- A camera tilts in a sheet yoke. A motor carries one side, and this part carries the other.
- Datum: the yoke's inner face.
- Yoke: 2.5 mm sheet with a 3.4 mm hole; one M3 screw with a dry locking patch comes through from outside.
- Bearing: 5 mm bore, 11 mm outside, 5 mm wide, held in the camera's side plate. Its near face is 4 mm from the datum. Only its inner ring, about 6.9 mm across, may be touched.
- Room: a stop pin sweeps round the axis and comes within 10.5 mm of it.
- Load: half of 0.5 kg at twice gravity, 5 N, while tilting through 120°.
- Outdoors, in damp air.
- Quantity: 120 a year.

With only 5 N to carry, accuracy matters more than strength. The journal must be round and square to its seat, so the pivot is turned from 303 stainless, with journal and shoulder in one chucking. Stainless needs no coating that would spoil the fit.

A 10 mm flange, 3 mm thick, sits flat on the yoke and keeps the axis square to the sheet. It stays well inside the pin's sweep. A 6.6 mm shoulder, 1 mm long, follows and makes up the 4 mm gap. It touches the inner ring and clears the outer one.

The 5 mm journal runs the bearing's full width and has a short lead-in. An M3 thread goes right through, which leaves 1 mm of wall under the bearing, ample for this load.

Round all over, the pivot couldn't be held once it is in the bearing, and the screw's locking patch would turn it along. So the flange has two milled flats, 8 mm across, for a spanner no thicker than 3 mm, which fits the 4 mm gap.

The part in build123d (millimetres):

```python
"""Pivot."""

from build123d import *

PIVOT_BEARING = (5, 11, 5)
PIVOT_GAP = 4
PIVOT_FLATS = 8  # across the flange, for a thin spanner that holds the pivot against its screw


def half_section(*points):
    """The section of a turned piece, from (diameter, z) corners."""
    return Plane.XZ * Face(Wire.make_polygon([(d / 2, z) for d, z in points]))


PIVOT_OUTSIDE = [
    (PIVOT_BEARING[0] - 0.6, PIVOT_GAP + PIVOT_BEARING[2]), (PIVOT_BEARING[0], PIVOT_GAP + PIVOT_BEARING[2] - 0.3), (PIVOT_BEARING[0], PIVOT_GAP),
    (6.6, PIVOT_GAP), (6.6, PIVOT_GAP - 1), (10, PIVOT_GAP - 1), (10, 0),
]

with BuildPart() as pivot:
    revolve(half_section(*PIVOT_OUTSIDE, (3, 0), (3, PIVOT_OUTSIDE[0][1])), Axis.Z)
    Box(2 * PIVOT_FLATS, PIVOT_FLATS, 3 * PIVOT_OUTSIDE[0][1], mode=Mode.INTERSECT)  # only the flange is wide enough to be cut

result = pivot.part
```
